- Floating middle piece between a servo's output and the finger hub that it turns, whose axes may lie up to 1 mm apart.
- Lower ring: 26 mm across, with a groove 5 mm wide and 3 mm deep across its top face.
- Upper ring: 29 mm across, with the same groove across its underside, at right angles to the lower one.
- The two faces are 3.0 mm apart, and may come 0.5 mm nearer or go 0.5 mm further away.
- Servo wires run up the axis through a 12 mm bore in the upper ring, and must not be rubbed.
- Peak torque 3.0 N m in both directions, ±45° of turn, no lubrication.
- The surrounding opening is 36 mm wide.
- Both rings are aluminium. Ten pieces are needed a year.

Two tongues at right angles let the piece slide one way on the lower ring and the other way on the upper, so offset loads the shafts only by friction. Acetal runs dry on aluminium.

The body is 26 mm across and 2.5 mm thick, which leaves the 0.5 mm of height the rings may lose. The tongues are 2.8 mm high, so they do not touch the grooves' floors. With the disc resting on the lower ring, 2.3 mm of the upper tongue is engaged, and 1.8 mm if the rings move apart.

A 14 mm bore stays clear of the 12 mm wire way even when the disc has slid 1 mm. It splits each tongue in two, and each half takes about 155 N. With the rings furthest apart and 0.3 mm lost to the tongue's chamfer, that falls on 6.2 x 1.5 mm: some 17 MPa, still modest for acetal. Width is 4.97 mm, for 0.03 mm of play.

A bush is turned from rod, and the mill leaves a tongue on each end.

The model, in FreeCAD:

```python
"""Coupling disc. Its lower tongues slide along x, and its upper ones along y."""

import FreeCAD as App
import Part
from FreeCAD import Vector

LEAD_IN = 0.3  # chamfer along the tongues' outer edges
COLLAR_D = 29
COUPLING_D = 26
COUPLING_T = 2.5
GROOVE_W = 5
TONGUE_PLAY = 0.03
TONGUE_H = 2.8
COUPLING_BORE = 14  # clear of the leads wherever the disc slides

# One bar along x makes a pair of tongues
width = GROOVE_W - TONGUE_PLAY
bar = Part.makeBox(COLLAR_D, width, TONGUE_H, Vector(-COLLAR_D / 2, -width / 2, 0))
outer_edges = [
    e for e in bar.Edges
    if abs(e.CenterOfMass.z - TONGUE_H) < 1e-6 and abs(e.Length - COLLAR_D) < 1e-6
]
bar = bar.makeChamfer(LEAD_IN, outer_edges)

lower = bar.rotated(Vector(0, 0, 0), Vector(1, 0, 0), 180)
upper = bar.rotated(Vector(0, 0, 0), Vector(0, 0, 1), 90).translated(Vector(0, 0, COUPLING_T))

# A square plate with the tongues, turned down to the disc's diameter and bored
plate = Part.makeBox(COLLAR_D, COLLAR_D, COUPLING_T, Vector(-COLLAR_D / 2, -COLLAR_D / 2, 0))
disc = plate.multiFuse([lower, upper]).removeSplitter()
base = Vector(0, 0, -COUPLING_D / 2)
disc = disc.common(Part.makeCylinder(COUPLING_D / 2, COUPLING_D, base))
disc = disc.cut(Part.makeCylinder(COUPLING_BORE / 2, COUPLING_D, base))

result = disc.removeSplitter()
Part.show(result)
```
